The head of a small classroom robot has two upright side plates that must be held parallel. This part joins them and carries the distance sensor's two brackets. Heights are above the table; x = 0 is the robot's middle.

- Side plates: 3 mm thick, inner faces at x = ±26. Each has two upright slots, for tabs 28.5 mm long at height 185 and 18 mm long at 155.
- Head lid: 3 mm thick, underside at 223, with a slot for a 16 mm tab at x = 0.
- Sensor brackets: 3 mm thick, at x = ±19.5, each with a 12 mm high tail centred at 196.5. They push in from the front.
- A servo lies below; stay above height 140.
- Pupils press the head together and pull it apart at least ten times, without glue.
- 3,000 a year.

The shoulders of a flat plate set the spacing: it is 52 mm wide between the side plates and runs from height 143 to 223. Laser-cut 3 mm plywood suits it, since every feature is a tab, slot or window in one plane.

Each side tab has a 0.6 mm slit in the middle, 4 mm deep, so that it gives a little when pressed in. Two tabs a side, 30 mm apart in height, keep the side plates from rocking. A plain 16 mm tab on top locates the lid.

The middle is open, 28 mm wide, which saves weight and leaves 12 mm side bars and 8 mm rims. The bracket slots sit in the side bars, with 4 mm of wood towards the window and 5 mm towards the edge. They are 2.9 mm wide, so the 3 mm brackets grip.

CAD program (FreeCAD, mm):

```python
"""Head spacer, drawn flat: y is the height above the table, z the sheet's thickness."""

import FreeCAD as App
import Part
from FreeCAD import Vector

SHEET = 3  # basswood plywood as its batch measures, 2.7 to 3.2; slot widths and tab heights follow it, lengths and holes stay
GRIP = 0.1  # every slot is this much tighter than what it takes; the kit has no glue
SLOT = SHEET - GRIP
LEAD_IN = 0.5  # chamfer on tabs and slot mouths
SLIT, SPLIT_DEPTH = 0.6, 4  # the one slit in the middle of a split tab
UPRIGHT_X = 27.5  # middle of each upright
INSIDE = UPRIGHT_X - SHEET / 2
WINDOW_R = 3
HEAD_TOP = 223
EYE_Z = 196.5
SPACER_TABS = ((185, 28.5), (155, 18))  # height and length
SPACER_Z, SPACER_RIM, SPACER_WINDOW_W, SPACER_TOP_TAB = (143, HEAD_TOP), 8, 28, 16
STAY_X = 19.5
STAY_TAB = 12


def outline(*corners):
    points = [Vector(x, y, 0) for x, y in corners]
    return Part.Face(Part.makePolygon(points + points[:1])).extrude(Vector(0, 0, SHEET))


def mirrored(half):
    return [*half, *[(-x, y) for x, y in reversed(half)]]


def patch(x0, x1, y0, y1, radius=0):
    box = Part.makeBox(x1 - x0, y1 - y0, SHEET, Vector(x0, y0, 0))
    if radius:
        box = box.makeFillet(radius, [e for e in box.Edges if e.BoundBox.ZLength > SHEET / 2])
    return box


def tab(sheet, at, length, angle, split=False):
    """Add a tab that stands one sheet out of the edge at 'at', toward 'angle'."""
    half = length / 2
    place = App.Placement(Vector(*at, 0), App.Rotation(Vector(0, 0, 1), angle - 90)).toMatrix()
    shape = outline(*mirrored([(half, -1), (half, SHEET - LEAD_IN), (half - LEAD_IN, SHEET)]))
    sheet = sheet.fuse(shape.transformed(place))
    if split:
        slit = patch(-SLIT / 2, SLIT / 2, SHEET - SPLIT_DEPTH, SHEET + 1)
        sheet = sheet.cut(slit.transformed(place))
    return sheet


def mortise(length, x, y):
    length -= GRIP
    return patch(x - SLOT / 2, x + SLOT / 2, y - length / 2, y + length / 2)


# an open frame that spaces the uprights in neck and head
low, high = SPACER_Z
spacer = patch(-INSIDE, INSIDE, low, high)
for z, length in SPACER_TABS:
    spacer = tab(spacer, (INSIDE, z), length, 0, split=True)
    spacer = tab(spacer, (-INSIDE, z), length, 180, split=True)
spacer = tab(spacer, (0, high), SPACER_TOP_TAB, 90)
spacer = spacer.cut(patch(-SPACER_WINDOW_W / 2, SPACER_WINDOW_W / 2, low + SPACER_RIM, high - SPACER_RIM, WINDOW_R))
for x in (-STAY_X, STAY_X):
    spacer = spacer.cut(mortise(STAY_TAB, x, EYE_Z))

result = spacer.removeSplitter()
Part.show(result)
```
